On one side of a welding positioner the end of a slowly turning journal is open to spatter and grinding dust, which must be kept away from its bronze bearing. The journal is 69.8 mm across and has two M6 threads in its end face, opposite each other on a 56 mm circle. Measured from that end face, the bearing's 100 mm flange lies 1.5 mm further in, and the end of the cast housing, about 147 mm across, 6.5 mm further in. The journal can float 0.5 mm either way along its axis. Grease is pressed into the bearing at its middle and leaves at its ends. The cover turns with it and carries no working load, but should catch the journal if it ever drifts inward. One is fitted to each machine, 60 a year.

A flat disc does this, together with the bearing's grease. It screws to the journal's end and overlaps the bearing's flange, so spatter cannot fly straight into the joint. It is no seal: fine dust can still drift in through the open gap, and only the grease that leaves past the flange keeps it out of the joint. The bearing must therefore be greased until some comes out behind the disc.

At 140 mm across it covers the 100 mm flange with 20 mm to spare all round and stays within the housing's outline. The gap to the flange is 1.5 mm, and 1.0 mm when the journal floats fully inward, so it does not rub. If the journal drifted further, the disc would meet the bronze flange and hold it.

It is 8 mm C45, laser-cut, with two drilled 6.6 mm holes for the M6 screws, then blackened. No load decides the thickness. The disc is flat on both sides, so it can be fitted either way round.

The model, in build123d:

```python
"""Trunnion cap."""

import math
from build123d import *

CAM_R, CAM_T, CAM_SCREW_R, CAM_SCREW_ANGLE = 70, 8, 28, 115
LOBE_R, LOBE_RAMP, LOBE_TOP, LOBE_HALF = 86, 4, 4.5, 12.5  # the last two are half angles
CLEAR = {4: 4.5, 5: 5.5, 6: 6.6, 8: 9, 10: 11, 12: 13.5, 16: 17.5}
DOWN = (Align.CENTER, Align.CENTER, Align.MAX)
CUT = Mode.SUBTRACT


def polar(r, angle):
    return r * math.cos(math.radians(angle)), r * math.sin(math.radians(angle))


def circle_of(d, count, start=0):
    return [polar(d / 2, start + 360 * k / count) for k in range(count)]


def nearest(vertices, point):
    return vertices.sort_by_distance((*point, 0))[0]


CAM_SCREWS = circle_of(2 * CAM_SCREW_R, 2, CAM_SCREW_ANGLE)


def drill(points, d, top, depth, plane=Plane.XY):
    """Holes in the part that is being built, down from the height top of the plane."""
    with Locations(*[plane.location * Pos(x, y, top) for x, y in points]):
        Cylinder(d / 2, depth, align=DOWN, mode=CUT)


lobe = None
slot = None

with BuildPart(mode=Mode.PRIVATE) as cam:
    with BuildSketch() as outline:
        Circle(CAM_R)
        if lobe is not None:
            with BuildLine():
                Polyline(polar(LOBE_R, lobe - LOBE_TOP), polar(LOBE_R - LOBE_RAMP, lobe - LOBE_HALF), (0, 0), polar(LOBE_R - LOBE_RAMP, lobe + LOBE_HALF), polar(LOBE_R, lobe + LOBE_TOP))
                ThreePointArc(*(polar(LOBE_R, lobe + a) for a in (LOBE_TOP, 0, -LOBE_TOP)))
            make_face()
            fillet([nearest(outline.vertices(), polar(CAM_R, lobe + a)) for a in (-LOBE_HALF, LOBE_HALF)], 5)
            for angle in (CAM_SCREW_ANGLE, CAM_SCREW_ANGLE + 180):
                SlotArc(Edge.make_three_point_arc(*(polar(CAM_SCREW_R, angle + a) for a in (slot[0], sum(slot) / 2, slot[1]))), CLEAR[6], mode=CUT)
    extrude(amount=CAM_T, dir=(0, 0, 1))
    if lobe is None:
        drill(CAM_SCREWS, CLEAR[6], CAM_T, CAM_T)

result = cam.part
```
